- Links the lifting rod of a simulator leg to its foot, as the ball half of an ankle joint.
- Datum: centre of the ball, with the rod above.
- Seat and keeper: acetal, with a spherical hollow of 18.2 mm. The keeper's mouth is 16.1 mm wide at 4.2 mm up, and it is slipped on from the shank's end.
- Foot: its top lies 8 mm up.
- Rod plug: its flat face is 13.5 mm up, and it is 18.5 mm thick and tapped M10 right through. The joint is tightened with the foot already on the ball.
- Motion: 11.1° of lean in any direction.
- Worst loads: 9 kN along the axis when the leg hits its stop; 760 N across the stud's axis at the ball.
- Indoors; 8,000 a year.

A 9 kN shock has to pass through a neck narrower than the ball, which calls for a strong steel: 42CrMo4, turned and blackened.

- The ball is 18 mm. Its surface runs on to 36° from the axis, while the keeper's edge lies at 62°, so the neck stays clear through the 11.1° lean.
- The neck is 9.3 mm at its thinnest, with a 1.5 mm radius. The shock gives 9,000 / 68 = 132 MPa there.
- A 15 mm collar seats on the plug's face and passes through the keeper's mouth. Two flats, 13 mm apart and 3.5 mm high, take a thin spanner above the foot.
- The M10 shank is 14 mm long with a run-out groove of 7.75 mm. Even if the collar gave no support, 760 N at 16.5 mm, where the thread begins, would give 274 MPa in the groove.

The part in build123d (millimetres):

```python
"""Ball stud."""

import math
from build123d import *

PITCH = {3: 0.5, 4: 0.7, 5: 0.8, 6: 1, 8: 1.25, 10: 1.5}
BALL_D = 18
STUD_M, STUD_THREAD_L, STUD_COLLAR_D, STUD_FLATS, STUD_COLLAR, STUD_NECK_R = 10, 14, 15, 13, (10, 13.5), 1.5
RELIEF_W = 3
LOW = (Align.CENTER, Align.CENTER, Align.MIN)
CUT = Mode.SUBTRACT


def relieved(d, pitch, shoulder, end, width):
    """An outside thread from its shoulder to its end: run-out groove, thread, chamfer."""
    way, root = math.copysign(1, end - shoulder), d / 2 - 0.75 * pitch
    return [(root, shoulder), (root, shoulder + way * width), (d / 2, shoulder + way * width), (d / 2, end - way * 0.75 * pitch), (root, end)]


STUD_NECK = (math.sqrt((BALL_D / 2 + STUD_NECK_R) ** 2 - (STUD_COLLAR[0] - STUD_NECK_R) ** 2), STUD_COLLAR[0] - STUD_NECK_R)  # centre of the neck's radius
STUD_BALL_END = tuple(v * BALL_D / (BALL_D + 2 * STUD_NECK_R) for v in STUD_NECK)
STUD_SHANK = [(STUD_COLLAR_D / 2, STUD_COLLAR[0]), (STUD_COLLAR_D / 2, STUD_COLLAR[1])] + relieved(STUD_M, PITCH[STUD_M], STUD_COLLAR[1], STUD_COLLAR[1] + STUD_THREAD_L, RELIEF_W)

with BuildPart() as stud:
    with BuildSketch(Plane.XZ):
        with BuildLine():
            ThreePointArc((0, -BALL_D / 2), (BALL_D / 2, 0), STUD_BALL_END)
            ThreePointArc(STUD_BALL_END, (STUD_NECK[0] - STUD_NECK_R, STUD_NECK[1]), (STUD_NECK[0], STUD_COLLAR[0]))
            Polyline((STUD_NECK[0], STUD_COLLAR[0]), *STUD_SHANK, (0, STUD_SHANK[-1][1]), (0, -BALL_D / 2))
        make_face()
    revolve(axis=Axis.Z)
    with Locations(*[(s * (STUD_FLATS / 2 + 1), 0, STUD_COLLAR[0]) for s in (-1, 1)]):
        Box(2, STUD_COLLAR_D, STUD_COLLAR[1] - STUD_COLLAR[0], align=LOW, mode=CUT)

result = stud.part
```
